- Holds three AA cells, 14.5 mm by 50.5 mm at most, inside a toy's tail. They are loaded from one side.
- The tail has room for two cells in line and the third beside the front one.
- Datum: axis of the long row at its rear contact wall; x along the cells, z across, y towards the floor of the tray.
- Contacts: four strip clips, 7.5 mm wide, each straddling a 1.4 mm wall and hooking 14.8 mm below its top edge. They stand at (x, z) = (0, 0), (105.8, 0), (105.8, -14.9) and (50.3, -14.9).
- Springs on the first and third clips push with about 6.6 N.
- Tail: two posts, 4.4 mm across, for 2.2 mm screws, ending at y = 0 at (40, -13) and (112.3, -7.5).
- Yearly need: 100,000.

The clips settle the end walls: 1.4 mm thick and 14.8 mm from rim to underside. I keep that thickness all round and mould the tray in ABS, as an open L-shaped tub that pulls straight off its core.

The bays are 14.7 mm wide, so the fattest cell still drops in. The rim stands 6 mm above the cells' axes, so each cell shows about 1 mm above it. Four cross ribs, 1.1 mm thick and hollowed to 14.55 mm, cradle the cells, so the floor can stay flat and thin. Their roots have 0.4 mm fillets.

A plain floor wouldn't show which way round the cells go, and a reversed cell is charged by the others and may leak or burst. So a plus and a minus, 5 mm high, are sunk 0.3 mm into the floor under each cell, with the minus at the end that faces its row's spring. They stand clear of the ribs and leave 1.1 mm of floor.

Two ears, 5.6 mm wide and 1.4 mm thick, reach out to the posts at the height of the cells' axes. Each has a 2.5 mm clearance hole. The mould's parting steps down from the rim to them, which avoids a slide. With the draft of the other walls, the wall above them would lean out by 0.6° toward the rim, an undercut of 0.05 mm over those 4.6 mm. So its outside leans in by 0.6° above each ear, which leaves 1.3 mm of wall at the rim. This relief is 5.6 mm wide at the ear and 6.1 mm at the rim, so that the halves of the mould shut along flanks with 3° of draft.

The model, in build123d:

```python
"""Battery tray. Two cells lie in line, the third beside the front one."""

import math
from collections import namedtuple
from build123d import *

DRAFT = 0.6
SHUT_DRAFT = 3  # where the parting steps down, and the halves of the mould shut along each other
RIB = 1.1
COVE, RIB_COVE = 0.5, 0.4  # inside corners: between walls, as a share of the wall, and at the root of a rib
Screw = namedtuple("Screw", "d length head high pilot clear post well floor")
SMALL = Screw(2.2, 6.5, 4.2, 1.83, 1.75, 2.5, 4.4, 4.7, 1.5)
CELL_D, CELL_LONG = 14.3, 50.3  # IEC R6 (AA)
TRAY_WALL, TRAY_FLOOR, TRAY_RIM, TRAY_ROW, CONTACT_ROOM = 1.4, 7.4, -6, -14.9, 2.6
TRAY_LONG = 2 * CELL_LONG + 2 * CONTACT_ROOM
TRAY_SHORT = TRAY_LONG - CELL_LONG - 2 * CONTACT_ROOM
TRAY_EARS = [(40, -13), (TRAY_LONG + 6.5, -7.5)]
TRAY_CRADLES = (12, 40, 66, 94)
SIGNS = [(18, 48, 0), (60, 100, 0), (88, 58, TRAY_ROW)]  # for each cell: x of its minus, x of its plus, and z
SIGN_HIGH, SIGN_STROKE, SIGN_DEEP = 5, 1, 0.3


def side(y):
    """The side view's plane at y; its normal points to -y."""
    return Plane.XZ.offset(-y)


def belt(circles, y, grow=0.0):
    """The outline that a belt takes round circles (x, z, radius), anticlockwise; a negative radius is an inside corner."""
    circles = [(x, z, r + grow) for x, z, r in circles]
    pairs = list(zip(circles, circles[1:] + circles[:1]))
    ways = [math.atan2(b[1] - a[1], b[0] - a[0]) + math.asin((a[2] - b[2]) / math.dist(a[:2], b[:2])) for a, b in pairs]
    on = lambda c, way: (c[0] + c[2] * math.sin(way), y, c[1] - c[2] * math.cos(way))
    edges = []
    for (a, b), way, onward in zip(pairs, ways, ways[1:] + ways[:1]):
        turn = (onward - way) % math.tau - math.tau * (b[2] < 0)
        edges += [Edge.make_line(on(a, way), on(b, way)), Edge.make_three_point_arc(on(b, way), on(b, way + turn / 2), on(b, onward))]
    return Wire(edges)


def block(circles, y0, y1, draft=DRAFT, grow=0.0):
    """That outline, grown by an offset, from y0 to y1; it widens toward y1 by the draft."""
    if not draft:
        return Solid.extrude(Face(belt(circles, y0, grow)), (0, y1 - y0, 0))
    return Solid.make_loft([belt(circles, y0, grow), belt(circles, y1, grow + abs(y1 - y0) * math.tan(math.radians(draft)))], ruled=True)


def rounded(body, r, floor):
    """A body whose edges on that plane are rounded."""
    return body.fillet(r, [edge for edge in body.edges() if all(abs(floor.to_local_coords(edge @ t).Z) < 1e-4 for t in (0, 0.5, 1))])


def rooted(body, r, floor):
    """A rib, boss or hood with a fillet round its root. It stands on that plane, along the normal."""
    whole = body.fuse(Solid.make_box(600, 600, 1, Plane(floor.location * Pos(-300, -300, -1))))
    return whole.fillet(r, [edge for face in whole.faces().filter_by(floor) for root in face.inner_wires() for edge in root.edges()]).split(floor).solid()


def rib(a, b, y0, y1, thick=RIB, draft=DRAFT):
    return block([(*a, thick / 2), (*b, thick / 2)], y0, y1, draft)


def post(at, d, y0, y1, draft=DRAFT):
    """A round post that is d across at y0."""
    plane, high = Plane((at[0], y0, at[1]), x_dir=(0.6, 0, 0.8), z_dir=(0, y1 - y0, 0)), abs(y1 - y0)
    return Solid.make_cone(d / 2, d / 2 + high * math.tan(math.radians(draft)), high, plane) if draft else Solid.make_cylinder(d / 2, high, plane)


def hole(at, d, y0, y1):
    return post(at, d, y0, y1, 0)


def rod(d, x0, x1, z=0.0):
    """A cylinder along x, whose axis lies at y = 0."""
    return Solid.make_cylinder(d / 2, x1 - x0, Plane((x0, 0, z), x_dir=(0, -1, 0), z_dir=(1, 0, 0)))


def tray_outline():
    half, r = CELL_D / 2 + 0.2, COVE * TRAY_WALL + 0.1
    return [(r, -half + r, r), (TRAY_SHORT - 2, -half - 2, -2), (TRAY_SHORT + r, TRAY_ROW - half + r, r), (TRAY_LONG - r, TRAY_ROW - half + r, r), (TRAY_LONG - r, half - r, r), (r, half - r, r)]


def tray_ears(y0, y1, draft=0):
    return [rib(at, to, y0, y1, 5.6, draft) for at, to in zip(TRAY_EARS, ((TRAY_EARS[0][0], -CELL_D / 2), (TRAY_LONG, TRAY_EARS[1][1])))]


def polarity_signs():
    """The strokes of the minus and the plus that are sunk into the floor under each cell."""
    reach, y0, y1 = (SIGN_HIGH - SIGN_STROKE) / 2, TRAY_FLOOR + SIGN_DEEP, TRAY_FLOOR - 1
    along = [rib((x - reach, z), (x + reach, z), y0, y1, SIGN_STROKE) for minus, plus, z in SIGNS for x in (minus, plus)]
    return along + [rib((plus, z - reach), (plus, z + reach), y0, y1, SIGN_STROKE) for minus, plus, z in SIGNS]


with BuildPart() as tray:
    add(block(tray_outline(), TRAY_FLOOR + TRAY_WALL, TRAY_RIM, grow=TRAY_WALL - 0.02))
    add(tray_ears(-TRAY_WALL, 0))
    leaning = block(tray_outline(), -TRAY_WALL, TRAY_RIM - 1, -DRAFT, TRAY_WALL + 0.08)  # above the ears the wall leans in toward the rim, as the steel there draws that way
    add([above.cut(leaning) for above in tray_ears(-TRAY_WALL, TRAY_RIM - 1, SHUT_DRAFT)], mode=Mode.SUBTRACT)
    ribs = [rooted(rib((x, 9), (x, -9 + TRAY_ROW * (x > TRAY_SHORT)), 1, TRAY_FLOOR), RIB_COVE, side(TRAY_FLOOR)) for x in TRAY_CRADLES]
    cradles = [wall.cut(*[rod(CELL_D + 0.25, x - 2, x + 2, z) for z in (0, TRAY_ROW)]) for wall, x in zip(ribs, TRAY_CRADLES)]
    add(rounded(block(tray_outline(), TRAY_FLOOR, TRAY_RIM - 1), COVE * TRAY_WALL, side(TRAY_FLOOR)).cut(*cradles), mode=Mode.SUBTRACT)
    add([hole(at, SMALL.clear, -2, 1) for at in TRAY_EARS], mode=Mode.SUBTRACT)
    add(polarity_signs(), mode=Mode.SUBTRACT)

result = tray.part
```
